Each leg of a 90 kg robot hangs from a joint drive whose axis points forward, and this piece holds that drive under the pelvis. The drive slides in from behind: its body is 88 mm across, its 102 mm flange seats at zero with twelve M3 on a 95 mm circle, and a 108 mm head, which is put on from the front afterwards, begins 57 mm ahead; the pelvis's flat underside is 72.1 mm above the axis, with M8 holes 22 mm to each side at 16 and 44 mm ahead, and 6 mm dowel holes on the centre line at 9 and 47. Six are needed a year, and each must bear 1.0 kN upward at 172.5 mm ahead, with 217 N m of pitch torque and 217 N m of roll torque at peak.

The leg's force acts far in front, so the foot's screws decide the length. About the foot's front edge, 1.0 kN × 116.5 mm and 217 N m of pitch make 334 N m, which pulls on each rear M8 with about 3.8 kN. The roll torque adds about 1.8 kN on one side, and the sum is still well within the preload. The block is 56 mm long, which leaves 1 mm to the drive's head.

It is milled from 7075, because the threads are cut straight into it. Outline, 88 mm seat and bolt circle are done in one set-up, and the foot in another.

A 102 mm round body leaves 7 mm of ring, with 2 mm on each side of the M3 threads. A 72 mm wide neck with 12 mm fillets joins it to the foot. The M8 threads are 16 mm deep, and two pressed dowels locate the foot and take shear.

CAD program (build123d, mm):

```python
"""Hip hanger. Holds the roll drive under the pelvis. z runs forward along the drive's axis from its flange seat, and y is up."""

import math
from dataclasses import dataclass
from build123d import *

WHEEL_D = 280
THIGH, SHANK = 380, 380
THIGH_LEAN, SHANK_LEAN = 9.5, 4  # degrees from upright, knee forward
KNEE_Z = WHEEL_D / 2 + SHANK * math.cos(math.radians(SHANK_LEAN))
HIP_Z = KNEE_Z + THIGH * math.cos(math.radians(THIGH_LEAN))
PITCH = {2.5: 0.45, 3: 0.5, 4: 0.7, 5: 0.8, 6: 1, 8: 1.25, 10: 1.5, 12: 1.75}
SLIP = 0.03
LEAD_IN = 0.5
DOWEL = (6, 16)
DOWEL_SEAT = 0.6
REAR = -6  # rear face of every motor housing
ROTOR_BEARING = (15, 24, 5)  # 6802
HUB_PILOT = 1.5
RETAINER_LIP = 4
RETAINER_COLLAR = 1.5
NIP = 0.15
SEAL_T = 3


@dataclass(frozen=True)
class Drive:
    """Sizes of one kind of drive: housing, frameless motor, reducer and output bearing."""
    small: bool
    body: float
    flange: float
    flange_pcd: float
    flange_screws: int
    stator: float
    stack: float
    winding: float  # end winding, each side
    rim: float  # bare rim of the stack
    air_gap: float  # stator bore
    rotor_bore: float
    plate_pcd: float
    plate_m: float
    plate_screws: int
    spline_d: float
    spline_w: float
    tie_pcd: float
    tie_screws: int
    m: float  # tie screws
    ratio: int
    teeth_d: float
    cup: float
    boss_d: float
    boss_t: float
    boss_bore: float
    boss_pcd: float
    boss_screws: int
    boss_m: float  # flexspline screws, as the reducer's maker asks
    boss_l: float
    recess: float  # for their heads
    nose: float
    cam_hub: float
    cam_hub_l: float
    bearing: tuple = (40, 65, 10)  # crossed roller
    shoulders: tuple = (44, 60)  # for its inner and outer ring
    hub_t: float = 9
    stack_z = property(lambda d: REAR + 2 + d.winding)
    stack_end = property(lambda d: d.stack_z + d.stack)
    floor = property(lambda d: d.stack_end + d.winding + 1)
    spline_z = property(lambda d: d.floor + ROTOR_BEARING[2] + 1)
    spline_end = property(lambda d: d.spline_z + d.spline_w)
    boss_z = property(lambda d: d.spline_end + d.cup)
    bearing_z = property(lambda d: math.ceil(d.boss_z) + 3)
    bearing_end = property(lambda d: d.bearing_z + d.bearing[2])
    housing_end = property(lambda d: d.bearing_end - RETAINER_COLLAR - NIP)
    retainer_end = property(lambda d: d.bearing_end + RETAINER_LIP + SEAL_T)
    face = property(lambda d: d.bearing_end + d.hub_t)
    link = property(lambda d: d.face - HUB_PILOT)  # where the driven link begins


LARGE = Drive(small=False, body=88, flange=102, flange_pcd=95, flange_screws=12, stator=70, stack=18, winding=5, rim=2, air_gap=51, rotor_bore=40, plate_pcd=79, plate_m=3, plate_screws=12,
              spline_d=85, spline_w=10, tie_pcd=75, tie_screws=12, m=4, ratio=120, teeth_d=63.5, cup=21.8, boss_d=40, boss_t=5.3, boss_bore=20, boss_pcd=30, boss_screws=8,
              boss_m=6, boss_l=30, recess=6.2, nose=11, cam_hub=25, cam_hub_l=5.2)
DRUM_W, DRUM_R = 56, LARGE.flange / 2
PELVIS_Z = 966
HANGER_SCREWS = [(x, z) for x in (-22, 22) for z in (16, 44)]
HANGER_DOWELS = [(0, 9), (0, 47)]
FRAME_T = 12
Y = Vector(0, 1, 0)
Z = Vector(0, 0, 1)
UP = (Align.CENTER, Align.CENTER, Align.MIN)
CUT = Mode.SUBTRACT


def outline(*corners):
    """A face through corners (u, v); a third figure rounds that corner, or chamfers it if negative."""
    spots = [Vector(c[0], c[1]) for c in corners]
    if sum(a.cross(b).Z for a, b in zip(spots, spots[1:] + spots[:1])) < 0:
        spots, corners = spots[::-1], corners[::-1]
    runs = []
    for k, (p, corner) in enumerate(zip(spots, corners)):
        size = corner[2] if len(corner) > 2 else 0
        back, on = (spots[k - 1] - p).normalized(), (spots[(k + 1) % len(spots)] - p).normalized()
        half = math.acos(max(-1, min(1, back.dot(on)))) / 2
        if size > 0:
            reach = size / math.tan(half)
            runs.append([p + back * reach, p + (back + on).normalized() * (size / math.sin(half) - size), p + on * reach])
        else:
            runs.append([p - back * size, p - on * size] if size else [p])
    edges = []
    for run, following in zip(runs, runs[1:] + runs[:1]):
        if len(run) > 1:
            edges.append(Edge.make_three_point_arc(*run) if len(run) == 3 else Edge.make_line(*run))
        if (run[-1] - following[0]).length > 1e-6:
            edges.append(Edge.make_line(run[-1], following[0]))
    return Face(Wire(edges))


def mirrored(*corners):
    """The corners of an outline that is symmetric about u = 0, from those of its right half."""
    return [*corners, *[(-c[0], *c[1:]) for c in corners[::-1] if c[0]]]


def half_section(*corners):
    """The section of a turned piece; corners are (diameter, z)."""
    return Plane.XZ * outline(*[(c[0] / 2, *c[1:]) for c in corners])


def inside_corners(sketch):
    """The re-entrant corners of a sketch's outline, where a cutter leaves its radius."""
    face = sketch.faces()[0]
    found = []
    for vertex in face.outer_wire().vertices():
        spot = Vector(vertex)
        ways = [e.tangent_at(0) if (e @ 0 - spot).length < 1e-4 else -e.tangent_at(1) for e in face.outer_wire().edges() if min((e @ t - spot).length for t in (0, 1)) < 1e-4]
        if len(ways) == 2 and ways[0].dot(ways[1]) > -0.999 and not face.is_inside(spot + (ways[0] + ways[1]).normalized() * 0.2):
            found.append(vertex)
    return found


def polar(pcd, count, start=0, z=0):
    return [Vector(pcd / 2, 0, z).rotate(Axis.Z, start + 360 * k / count) for k in range(count)]


def spot(place, *point):
    return (place * Location(Vector(*point))).position


def toward(place, way):
    return spot(place, way) - place.position


def holes(points, way, d, depth, mode=CUT):
    """Round holes (or bosses) from the points along way."""
    with Locations(*[Plane(p, z_dir=way) for p in points]):
        Cylinder(d / 2, depth, align=UP, mode=mode)


def tapped(points, way, m, depth):
    """Blind threads: drilled three pitches deeper than they are tapped."""
    holes(points, way, m, depth)
    holes(points, way, m - PITCH[m], depth + 3 * PITCH[m])


def bore(place, d, depth, both=False):
    """A fitting bore along the place's z, with a lead-in."""
    far = [(d, depth - LEAD_IN), (d + 2 * LEAD_IN, depth)] if both else [(d, depth)]
    revolve(place * half_section((0, 0), (d + 2 * LEAD_IN, 0), (d, LEAD_IN), *far, (0, depth)), Axis(place.position, toward(place, Z)), mode=CUT)


def flange_points(d=LARGE, z=0):
    return polar(d.flange_pcd, d.flange_screws, 180 / d.flange_screws, z)


def dowel_seats(points, way, dowel=DOWEL):
    """Blind holes, reamed tight, into which dowels are pressed."""
    holes(points, way, dowel[0] - SLIP, DOWEL_SEAT * dowel[1] + 1)


def drive_seat(place, width, either_side=False):
    """Bore and threads that take a large drive, which goes in along the place's z."""
    bore(place, LARGE.body, width, both=either_side)
    if width <= FRAME_T:
        holes([spot(place, p) for p in flange_points()], toward(place, Z), 3, width)
    else:
        for z, way in ((0, Z), (width, -Z))[:1 + either_side]:
            tapped([spot(place, p) for p in flange_points(z=z)], toward(place, way), 3, 7)


top = PELVIS_Z - HIP_Z
with BuildPart() as hanger:
    with BuildSketch() as face:
        Circle(DRUM_R)
        add(outline(*mirrored((36, 0), (36, top))))
        fillet(inside_corners(face), 12)
    extrude(amount=DRUM_W)
    drive_seat(Location(), DRUM_W)
    tapped([(x, top, z) for x, z in HANGER_SCREWS], -Y, 8, 16)
    dowel_seats([(x, top, z) for x, z in HANGER_DOWELS], -Y)

result = hanger.part
```
